A 6.1 kg battery is pushed into a road robot from behind, blind, onto a plug-in socket. We need the piece that guides it, holds its nose down and carries the socket. Take x from the outside of the rear wall, y from the centreline, z from the top of the steel floor that the piece stands on.

The wall is 2 thick; its mouth is 164 wide and starts at z 0. The battery is 160 wide and 86 high, with a nose tapered 30 degrees over its last 8 mm, and stops at x 310. Its contacts are 26 above its underside. The socket's back face is at x 327, its centre at z 28, with M5 screws at y ±24 and leads leaving between them. Gearboxes stand at y ±96, and a shelf passes at z 93. Bumps of 3 g put 180 N on the battery. The hull is welded mild steel, used in rain.

Blind insertion needs a wide entry and a close end. The side guides therefore converge: 4 mm clear of the battery on each side at the wall, 0.5 mm at x 290. They are only 10 mm high until they rise over the last 60 mm. The last 30 turn inward as two lips, 0.5 mm above the battery, which hold its nose down at a bump.

I make it from one 2 mm S235 sheet, laser cut and bent, so it can be welded to the floor. The 2 mm also sets the height: contacts 26 above the battery's underside meet a socket at 28. A tongue 163.4 wide enters the mouth and forms its sill, so the battery does not catch on the wall's edge. The front end turns up as a 72 mm wide tab with two clinch-nut holes for the socket and a 32 x 16 window for its leads. A 218 x 100 opening in the bottom saves weight, since the hull's floor lies underneath.

CAD program (build123d, mm):

```python
"""Battery tray.
x = 0 lies 48 ahead of the rear wall's outside, so add 48 to get the brief's x. The solid's z = 0 is the top of the floor,
as in the brief; FLOOR_Z, PACK_Z and SOCKET_Z are heights above the road, where the top of the floor is at 112."""

import math
from build123d import *

SHEET, BEND_R = 2, 2
CLINCH_HOLE = {4: 5.4, 5: 6.4}
REAR_X = -48
FLOOR_Z = 110
TAB_PLAY = 0.3
PACK_X, PACK_Y, PACK_H = (-92, 262), 80, 86
PACK_Z = FLOOR_Z + 2 * SHEET
PACK_PLAY = 0.5
PACK_MOUTH = 2
PACK_GUIDE_H, PACK_LIP_X, PACK_LIP = 10, (212, 242), 12
SOCKET_X = PACK_X[1] + 1  # the battery is stopped by two ears of its own at the rear wall, 1 short of the socket
SOCKET_L = 16
SOCKET_Z = 140
SOCKET_SCREW_Y = 24
CUT = Mode.SUBTRACT


def rect(u0, u1, v0, v1, r=0):
    return [(u0, v0, r), (u1, v0, r), (u1, v1, r), (u0, v1, r)]


def outline(plane, corners, grow=0):
    """A sketch through corners (u, v) or (u, v, radius)."""
    with BuildSketch(plane) as sketch:
        Polygon(*[p[:2] for p in corners], align=None)
        for u, v, r in [p for p in corners if len(p) > 2 and p[2]]:
            fillet(sketch.vertices().sort_by_distance((u, v, 0))[0], r)
        if grow:
            offset(amount=grow)
    return sketch.sketch


def pad(plane, corners, thick=SHEET, mode=Mode.ADD, grow=0):
    extrude(outline(plane, corners, grow), amount=thick, dir=plane.z_dir, mode=mode)


def discs(plane, d, spots, thick=SHEET, mode=Mode.ADD):
    with BuildSketch(plane) as sketch:
        with Locations(*spots):
            Circle(d / 2)
    extrude(sketch.sketch, amount=thick, dir=plane.z_dir, mode=mode)


def holes(plane, d, spots, depth=SHEET):
    discs(plane, d, spots, depth, CUT)


def fold(plane, a, b, angle, t=SHEET, r=BEND_R):
    """Adds a bend to the left of the edge a-b of a sheet on plane, and gives the plane of the flange beyond it."""
    start, end = plane.from_local_coords(a), plane.from_local_coords(b)
    edge = Plane(start, x_dir=end - start, z_dir=plane.z_dir)
    axis = Axis(start + plane.z_dir * (t + r if angle > 0 else -r), edge.x_dir * math.copysign(1, angle))
    section = outline(Plane(start, x_dir=edge.x_dir, z_dir=-edge.y_dir), rect(0, (end - start).length, 0, t))
    revolve(section, axis, abs(angle))
    swing = Axis((0, 0, 0), axis.direction)
    return Plane(axis.position + (start - axis.position).rotate(swing, abs(angle)), x_dir=edge.x_dir, z_dir=plane.z_dir.rotate(swing, abs(angle)))


x0, x1, end = REAR_X + SHEET, PACK_LIP_X[1], SOCKET_X + SOCKET_L - BEND_R
y0, y1, tongue = PACK_Y + 2 * PACK_MOUTH - BEND_R, PACK_Y + PACK_PLAY - BEND_R, PACK_Y + PACK_MOUTH - TAB_PLAY
tab, rise, high = 36, SOCKET_Z - PACK_Z - BEND_R, PACK_H + PACK_PLAY - 2 * BEND_R
long, ear, low = math.hypot(x1 - x0, y1 - y0), PACK_LIP_X[1] - PACK_LIP_X[0], PACK_GUIDE_H - BEND_R
with BuildPart() as tray:
    pad(Plane.XY, [(REAR_X, 0), (REAR_X, tongue), (x0, tongue), (x0, y0), (x1, y1), (end - 6, tab), (end, tab), (end, 0)])
    guide = fold(Plane.XY, (x0, y0), (x1, y1), 90)
    pad(guide, [(0, 0), (long, 0), (long, high), (long - ear, high), (long - 2 * ear, low, 8), (0, low, 4)])
    pad(fold(guide, (long - ear, high), (long, high), 90), [(0, 0), (ear, 0), (ear, PACK_LIP, 4), (0, PACK_LIP, 4)])
    mirror(about=Plane.XZ)
    stop = fold(Plane.XY, (end, tab), (end, -tab), 90)
    pad(stop, [(0, 0), (2 * tab, 0), (2 * tab, rise + 18, 5), (0, rise + 18, 5)])
    holes(stop, CLINCH_HOLE[5], [(tab + s * SOCKET_SCREW_Y, rise) for s in (1, -1)])
    pad(stop, rect(tab - 16, tab + 16, rise - 8, rise + 8, 3), mode=CUT)
    pad(Plane.XY, rect(x0 + 40, PACK_X[1] - 50, -50, 50, 15), mode=CUT)

result = tray.part
```
